Joins a crank to the arm it pulls in the lifting linkage of a toy rover, where the two swing slowly against each other under about 19 N across the joint, and more for a moment if the load is held near the top of its travel. Starting at the crank's inner face, there is a 6.4 mm recess 1.8 mm deep, then a 5.05 mm bore 5.3 mm long; 0.2 mm further on comes the arm, with a 3.9 mm hole 5.2 mm deep, chamfered to 4.5 mm at its mouth, that then widens to 4.8 mm for its last 1.7 mm and ends in a 0.4 mm deep recess in the arm's outer face. It goes in from the crank's side, before the crank is mounted, and stays for good; nothing may stand out of the crank's recess. Two per rover make 100,000 a year.

The joint has to stay together but never clamp, so the pin is stepped. A 4.8 mm shank carries the crank and is 0.3 mm longer than its bore. Its shoulder sits on the arm, and only a 3.8 mm spigot goes into the arm's hole. Acetal runs well against the crank and lets the spigot snap.

The spigot is split into two legs 0.95 mm thick with 0.4 mm barbs. The backs are square, since the pin is never taken out. Each leg bends 0.43 mm over 4.3 mm on the way in, since the corners of its barb have further to go than the middle. The leg is a segment of the round spigot, with its crown 0.56 mm from the neutral axis. That makes a strain of 3 × 0.56 × 0.43 / 4.3² ≈ 3.9 %, which acetal stands for a single assembly.

The 6 mm head lies 0.4 mm below the crank's face. A 2.8 mm bore runs through it into the shank, where it leaves 1 mm of wall, and a flat on the head's rim takes the gate, so no stub rubs in the recess.

The model, in CadQuery:

```python
"""Crank pin. The crank turns on its shank; its spigot snaps into the arm.
Heights count outward from the rover's middle plane; the crank's inner face is at CRANK_X."""

import cadquery as cq

DRAFT = 1
LEAD_IN = 0.3
SNAP_LEG = 0.95
SNAP_BARB = 0.4
SNAP_TIP = 1.6
SNAP_PLAY = 0.1
CRANK_X = 15.2
CRANK_PIN = 4.8
CRANK_SPIGOT = 3.8
ARM_X = (22.5, 29.8)
ARM_CATCH_X = 27.7


def disc(d, start, end, draft=0):
    """A round body from height start to end. It narrows toward end by the draft."""
    return cq.Workplane("XY", origin=(0, 0, start)).circle(d / 2).extrude(end - start, taper=draft)


def slab(width, depth, start, end):
    return cq.Workplane("XY", origin=(0, 0, start)).rect(width, depth).extrude(end - start)


def split_end(body, d, root, catch, tip):
    """Two legs from the height root, which give toward each other; their barbs spring out behind the height catch."""
    r = d / 2
    barbs = (
        cq.Workplane("XZ")
        .polyline([(0, catch), (r + SNAP_BARB, catch), (r + SNAP_BARB, catch + LEAD_IN), (r - LEAD_IN, tip), (0, tip)])
        .close()
        .revolve(360, (0, 0), (0, 1))
        .intersect(slab(0.64 * d, 2 * d, catch, tip))
    )
    return (
        body.union(disc(d, root, catch))
        .union(barbs)
        .cut(slab(2 * d, d - 2 * SNAP_LEG, root, tip))
    )


head, catch = CRANK_X + 1.7, ARM_CATCH_X + SNAP_PLAY
flat = slab(2 * CRANK_PIN, CRANK_PIN, CRANK_X + 0.4, head).translate((0, CRANK_PIN + 0.1, 0))

pin = disc(CRANK_PIN + 1.2, CRANK_X + 0.4, head).cut(flat)  # with a flat for the gate
pin = pin.union(disc(CRANK_PIN, head, ARM_X[0]))
pin = pin.union(disc(CRANK_SPIGOT, ARM_X[0], ARM_X[0] + 1))
pin = split_end(pin, CRANK_SPIGOT, ARM_X[0] + 1, catch, catch + SNAP_TIP)
pin = pin.cut(disc(CRANK_PIN - 2, CRANK_X + 0.4, head + 3, DRAFT))

result = pin
```
